Two pumps stand back to back under a spraying drone's tank and share one suction hose. The tee between them is to be designed. Datum: midway between the pumps on their common axis z; x points toward the hose.

- From each side a pump inlet enters. It is 20.05 mm across, starts 24.5 mm from the datum and carries a 19.6 × 2 O-ring.
- A 22.8 mm step on the inlet, from 34.5 to 36 mm, pushes the ring in. A 26 mm shoulder stops at 36 mm.
- The ring must enter without being cut.
- The hose has a 15 mm bore and is held by a clip.
- A 2.5 mm plate has its near face at x = -42 and a 4.5 mm hole on the x axis, which may be used to stop the tee turning.
- 24 L/min, up to 2 bar, crop chemicals with powder.
- 20,000 a year.

Chemicals and the branched shape point to moulded PP-GF30, with one slide for each of the three bores.

Most care goes into the O-ring. On the inlet it stands 20.05 + 2 × 1.98 = 24.0 mm across, while its gland is 23.2 mm. A square mouth would shave it. Each mouth therefore opens over 1.5 mm at 20° to 24.3 mm, with 0.5 mm rounds, so the ring first touches a slope. The 3 mm gland ends where the inlet's step stops. There the ring is squeezed from 1.98 to 1.58 mm, or 20%.

The run has a 15 mm bore. The hose tail is 16.7 mm over three barbs with a 12 mm bore, where 24 L/min flows at 3.5 m/s. Collars thicken the mouths, and the least wall behind a gland is 1.8 mm: 0.2 × 11.6 / 1.8 = 1.3 MPa. Opposite the tail, a 4.4 mm peg enters the plate's hole.

The model, in FreeCAD:

```python
"""Suction tee. Its run is z and its hose tail points to +x."""

import math

import FreeCAD as App
import Part
from FreeCAD import Vector

SUCTION_TAIL, SUCTION_BORE = 16.7, 12
BARB_PITCH, BARB_DEPTH = 3.5, 0.6
PUMP_OFFSET = 42  # from the plate to the pumps' axis
TEE_HALF = 36
PORT_D, PORT_BORE = 20, 15
GLAND_D, GLAND_W = 23.2, 3  # for the O-ring 19.6 x 2 in each mouth of the tee
LEAD_IN, LEAD_IN_ANGLE, LEAD_IN_R = 1.5, 20, 0.5  # to ISO 3601-2
GLAND_TOP = TEE_HALF - LEAD_IN
BOTH = (1, -1)
X, Y, Z = Vector(1, 0, 0), Vector(0, 1, 0), Vector(0, 0, 1)


def about_x(points):
    """An outline from its half on one side of the x axis."""
    return [*points, *[(x, -y) for x, y in reversed(points) if y]]


def lean(height, angle):
    return height * math.tan(math.radians(angle))


def spun(profile, across=X, axis=Z):
    """Revolves the (radius, z) profile about the axis."""
    points = [across * r + axis * z for r, z in profile]
    face = Part.Face(Part.makePolygon(points + points[:1]))
    return face.revolve(Vector(0, 0, 0), axis, 360)


def barbs(d, tip):
    """The (radius, z) outline of a hose tail's three barbs, toward its tip."""
    r = d / 2
    return [p for k in (3, 2, 1) for p in ((r, tip - (k * BARB_PITCH - 0.1)), (r, tip - (k * BARB_PITCH - 0.8)),
                                           (r - BARB_DEPTH, tip - (k - 1) * BARB_PITCH))]


def tee_cores():
    cores, floor = [], GLAND_TOP - GLAND_W
    mouth = GLAND_D / 2 + lean(LEAD_IN, LEAD_IN_ANGLE)
    profile = [(0, 0), (PORT_BORE / 2, 0), (PORT_BORE / 2 + 0.3, 24), (PORT_D / 2 + 0.1, 24), (PORT_D / 2 + 0.2, floor),
               (GLAND_D / 2, floor), (GLAND_D / 2, GLAND_TOP), (mouth, TEE_HALF), (mouth + 1, TEE_HALF),
               (mouth + 1, TEE_HALF + 1), (0, TEE_HALF + 1)]
    for side in BOTH:
        core = spun([(r, side * z) for r, z in profile])
        # both rims of the lead-in
        rims = [e for e in core.Edges if isinstance(e.Curve, Part.Circle)
                and abs(e.CenterOfMass.z) > GLAND_TOP - 0.01 and e.Curve.Radius < mouth + 0.01]
        cores.append(core.makeFillet(LEAD_IN_R, rims))
    r = SUCTION_BORE / 2 + 0.3
    branch = Part.makeCone(r - lean(36, 0.6), r, 36, Vector(0, 0, 0), X)
    return [*cores, branch]


run = spun(about_x([(0, TEE_HALF), (14, TEE_HALF), (14, 31), (12.6, 30), (12.6, 22), (10.2, 20)]))
tail = spun([(0, 0), (SUCTION_TAIL / 2, 0), *barbs(SUCTION_TAIL, 36), (0, 36)], Y, X)
peg = Part.makeCylinder(2.2, PUMP_OFFSET + 4 - 9, Vector(-9, 0, 0), -X)  # this peg keys it in the plate
tee = run.multiFuse([tail, peg]).removeSplitter()
for core in tee_cores():
    tee = tee.cut(core)

result = tee.removeSplitter()
Part.show(result)
```
